Close the ends of a long, narrow box that holds a folded antenna behind a hinged door. With the door's outer face and one outer side of the box as datums, the box is 92 mm deep and 66 mm wide, and its 6 mm boards are bonded to the end. The door turns by 120 degrees on a 6 mm titanium rod whose axis lies 4.05 mm behind the door's face and 13 mm from the side. A release block, with two holes for M4 screws 58 and 74 mm behind the rod, is screwed to the outside of one end. The spacecraft's skin lies 2.2 mm in front of the door's face, and nothing may stand out of it. Door and rod weigh about 0.65 kg, and launch brings 6 g. Two ends a year.

The plate is the door's bearing as well as the box's end, so it is 5 mm solid aluminium and not the 6 mm honeycomb board of the sides, whose thin skins would neither bear the rod nor hold a thread. That thickness also gives the release block's M4 screws enough thread.

The rod lies so near the front that a plate flush with the door would leave only 1 mm of metal outside its hole. I let the plate stand 2 mm further forward, which makes it 3 mm and still keeps it 0.2 mm behind the craft's skin. The hole is reamed to 6.1 mm, which gives a bare rod 0.1 mm of play. That alone doesn't keep it free: bare titanium can seize in aluminium in a vacuum, and the rod as drawn has no film. So I ask the rod's designer for 0.015 mm of PTFE dry film where it runs in the two plates, put on before assembly: on its lowest 6 mm, and on the 6.3 mm between door and latch arm. The hole then leaves 0.07 mm of play. The rest stays bare, as the door is bonded to it and the latch arm pressed on its end. At 6 g each end carries under 20 N.

In width it stays 0.4 mm inside the box on both sides, so it can't foul the opening. Both ends have the release's threads, and one drawing serves for both. The plate is laser-cut from 6061, reamed, tapped and painted. The rod's hole, the threads and the bonded face are masked first, as a 0.05 mm coat in the hole would jam the rod. The two ends are bonded on opposite faces, so the lower one is masked on its top and the upper one on its underside. The model below has only the plate's shape, and names its metal, the masking and the rod's film in comments.

The model, in CadQuery:

```python
"""Box end."""

import math
import cadquery as cq

BOX_DEEP = 92
LAYER = 54
BOARD_T = 6
END_T = 5
END_PROUD = 2
BOX_W = LAYER + 2 * BOARD_T
DOOR_T = 1
ROD_D = 6
DOOR_OPEN = 120
CURL_R = ROD_D / 2 + 0.05 + DOOR_T
ROD_Y = CURL_R * math.tan(math.radians(DOOR_OPEN / 2))  # from the wall whose edge stops the open door
RELEASE_SCREWS = (58, 74)

ROD_AT = (-CURL_R, BOARD_T + ROD_Y)
END_RODS = [ROD_AT]
END_THREADS = [(ROD_AT[0] - back, ROD_AT[1]) for back in RELEASE_SCREWS]

# Aluminium 6061, painted all over but for the rod's hole, the threads and the bonded face
end = (
    cq.Workplane("XY")
    .box(BOX_DEEP + END_PROUD, BOX_W - 2 * 0.4, END_T, centered=False)
    .translate((-BOX_DEEP, 0.4, 0))
    .faces(">Z")
    .workplane(origin=(0, 0, END_T))
    .pushPoints(END_RODS)
    .hole(ROD_D + 0.1)  # reamed; 0.07 of play once the titanium rod has the 0.015 of PTFE that it needs here
    .pushPoints(END_THREADS)
    .hole(4)  # tapped
)

result = end
```
